In a robot's hollow wrist, the welding cable ends in a swivel behind the torch. The torch turns endlessly round that swivel; this part has to stop the swivel and the cable from turning with it.

- Datum: the wrist's bending axis; x runs along the tool axis toward the torch.
- Fixed support: a wall whose rear face is at x = 17, in a slot 37 mm wide, with M3 threads 38 mm above and below the tool axis.
- Turning round the part: a bore of 32 mm from x = 17.5 to 135, at up to 600°/s.
- Swivel: 27 mm round with two flats 24 mm apart, full size from x = 121 to 134. It is pushed in from the torch's side.
- Cable: 18 mm, with a 22 mm crimped end from x = 102 to 120. It bends sideways as the wrist bends, and needs room for that.
- Load: the swivel's drag only. The swivel carries 350 A under a thin sleeve; the wrist is earthed.
- One per robot, 200 robots a year.

The only fixed place is the wall behind the spinning bore, and the swivel is over 100 mm further on. So the part is a long sleeve with a flange at the rear and a shaped socket at the front.

Its outside is 31 mm, which leaves 0.5 mm all round in the turning bore. The inside is 28 mm, so the 18 mm cable has 5 mm on each side to bend into. That leaves a 1.5 mm wall, enough where the only load is drag.

From x = 120 to 133, after a short cone, the bore is 27.3 mm with flats 24.3 apart. The swivel slides in with 0.3 mm of play, and the flats hold it without a screw that nobody could reach.

PA12 insulates the swivel from the earthed spindle. Printed from powder, the flats cost nothing extra, whereas a turned sleeve would need them broached.

- The flange is 3 mm thick and 36.4 mm wide, so the 37 mm slot keeps it square. Two M3 screws hold it.
- The rear mouth is rounded by 2.5 mm where the cable enters.

The part in build123d (millimetres):

```python
"""Swivel lock. Its z is the brief's x, from the wrist's bending axis toward the torch; y points up."""

import math
from build123d import *

CLEAR = {3: 3.4, 4: 4.5, 5: 5.5, 6: 6.6, 8: 9, 10: 11, 12: 13.5, 16: 18}  # ISO 273, medium, but 0.5 more for M16
EAR_IN = 18.5
WRIST_FLOOR = 17
SWIVEL_D = 27
SWIVEL_FLATS = 24
SWIVEL_X = 120
SWIVEL_GRIP = 13
LOCK, LOCK_T = (31, 28), 3  # a sleeve that stands still in the turning bore, so that the torch cable bends on into the wrist
CUT = Mode.SUBTRACT
PLANES = {"X": Plane.YZ, "Y": Plane.XZ, "Z": Plane.XY}
WAYS = {"X": Vector(1, 0, 0), "Y": Vector(0, 1, 0), "Z": Vector(0, 0, 1)}


def corners(w, h, at=(0, 0)):
    return [(at[0] + a * w / 2, at[1] + b * h / 2) for a, b in ((-1, -1), (1, -1), (1, 1), (-1, 1))]


def spot(axis, level, at=(0, 0)):
    return PLANES[axis].from_local_coords(tuple(at)) + WAYS[axis] * level


def outline(points, r=0):
    """A polygon with rounded corners; a third number gives a corner its own radius."""
    runs = []
    for before, here, after in zip(points[-1:] + points[:-1], points, points[1:] + points[:1]):
        p, radius = Vector(*here[:2]), here[2] if len(here) > 2 else r
        a, b = (Vector(*before[:2]) - p).normalized(), (Vector(*after[:2]) - p).normalized()
        half = math.radians(a.get_angle(b)) / 2
        runs.append((p + a * (radius / math.tan(half)), p + (a + b).normalized() * (radius / math.sin(half) - radius), p + b * (radius / math.tan(half))))
    edges = []
    for run, following in zip(runs, runs[1:] + runs[:1]):
        edges += [Edge.make_three_point_arc(*run)] if (run[0] - run[2]).length > 1e-6 else []
        edges += [Edge.make_line(run[2], following[0])] if (run[2] - following[0]).length > 1e-6 else []
    return upward(Face(Wire(edges)))


def upward(face):
    return face if face.normal_at().Z > 0 else -face


def rect(w, h, r=0, at=(0, 0)):
    return outline(corners(w, h, at), r)


def disc(d, at=(0, 0)):
    return Face(Wire.make_circle(d / 2, Plane(origin=at)))


def laid_at(axis, level, sketch):
    return Pos(WAYS[axis] * level) * (PLANES[axis] * sketch)


def pad(axis, sketch, start, end, mode=Mode.ADD):
    extrude(laid_at(axis, start, sketch), amount=abs(end - start), dir=WAYS[axis] * math.copysign(1, end - start), mode=mode)


def spun(axis, profile, at=(0, 0), mode=Mode.ADD):
    """A revolve of (diameter, level) or (diameter, level, corner radius)."""
    plane = Plane(spot(axis, 0, at), PLANES[axis].x_dir, PLANES[axis].x_dir.cross(WAYS[axis]))
    revolve(plane * outline([(p[0] / 2, *p[1:]) for p in profile]), Axis(plane.origin, WAYS[axis]), mode=mode)


def bell_mouth(d, r, level, sign):
    """The start of a bore's profile, where its mouth in a face that looks that way is rounded."""
    return [(0, level + sign), (d + 2 * r + 1, level + sign), (d + 2 * r + 1, level), (d, level, r)]


LOCK_SCREWS = [(0, -38), (0, 38)]


def pierced(sketch, d, places):
    return sketch - [disc(d, at) for at in places]


def swivel_outline(play=0):
    return disc(SWIVEL_D + play) & rect(SWIVEL_FLATS + play, 2 * SWIVEL_D)


(od, bore_d), back, end = LOCK, WRIST_FLOOR - LOCK_T, SWIVEL_X + SWIVEL_GRIP
with BuildPart() as lock:  # keeps swivel and torch cable from turning with the torch
    pad("Z", pierced(rect(2 * EAR_IN - 0.6, 2 * LOCK_SCREWS[1][1] + 10, 5), CLEAR[3], LOCK_SCREWS), back, WRIST_FLOOR)
    spun("Z", [(0, WRIST_FLOOR), (od, WRIST_FLOOR), (od, end - 1), (od - 1, end), (0, end)])
    spun("Z", [*bell_mouth(bore_d, LOCK_T - 0.5, back, -1), (bore_d, SWIVEL_X - 4), (SWIVEL_FLATS, SWIVEL_X), (0, SWIVEL_X)], mode=CUT)
    pad("Z", swivel_outline(0.3), SWIVEL_X - 4, end, CUT)

result = lock.part
```
